A lifting robot carries carts of up to 2000 kg on a flat, painted steel top, 240 by 300 mm. Steel on steel may slide when it brakes at 1 m/s², so we want a grippy layer between them.

From the top's centre: a 90 mm opening through which a camera looks up, and eight M8 threads on a 140 mm circle, the first on the long axis of the robot, for adapters that are sometimes bolted on. Both must stay usable. The layer may add at most 5 mm of height. Expect oil drips, 5 to 40 °C and carts set down thousands of times. 120 robots a year.

Braking at 1 m/s² asks 2000 N of a load that weighs 19,600 N, a friction of only 0.1. Dry rubber on steel gives 0.5 or more. Under a film of oil it can fall below 0.1, but drips wet only part of the mat: with a quarter of the load on dry rubber, 0.5 × 0.25 = 0.125 still holds it. A mat that is oily all over must be wiped before it carries. NBR itself stands oil.

The mat is 3 mm thick and covers almost the whole top, 238 by 298 mm, so the pressure stays low: 19,600 N on about 62,500 mm² is 0.31 MPa. It stops 1 mm inside the steel's edge all round, and its corners have 6 mm radii, so that nothing catches and peels it. It is bonded on.

The 90 mm opening repeats the camera's. The eight screw holes are 18 mm. Holes of 10 mm let M8 screws pass, but an adapter bolted on over the mat then clamps 3 mm of soft rubber, which creeps, and its screws work loose. In the 18 mm holes two plain M8 washers, 16 mm across and together 3.2 mm high, lie on the steel round each screw, and the adapter is clamped on metal. They still fit if the mat is glued on up to 1 mm off. Cutting it from sheet by laser needs no tool.

The model, in build123d:

```python
"""Load mat."""

import math
from build123d import *

RISER_L = 240
RISER_W = 300
MAT_T = 3  # keeps the load from sliding
LOAD_BORE, LOAD_PCD = 90, 140  # opening and fixing holes of the load face


def ring(pcd, angles=(45, 135, 225, 315)):
    return [(pcd / 2 * math.cos(math.radians(a)), pcd / 2 * math.sin(math.radians(a))) for a in angles]


LOAD_HOLES = ring(LOAD_PCD, range(0, 360, 45))


def holes(d, spots=((0, 0),), plane=Plane.XY, depth=None):
    with Locations(*[plane.location * Pos(x, y) for x, y in spots]):
        Hole(d / 2, depth)


with BuildPart() as p:
    with BuildSketch():
        RectangleRounded(RISER_L - 2, RISER_W - 2, 6)
    extrude(amount=MAT_T)
    holes(LOAD_BORE)
    holes(18, LOAD_HOLES)  # room for two M8 washers round each screw, which carry an adapter on metal

result = p.part
```
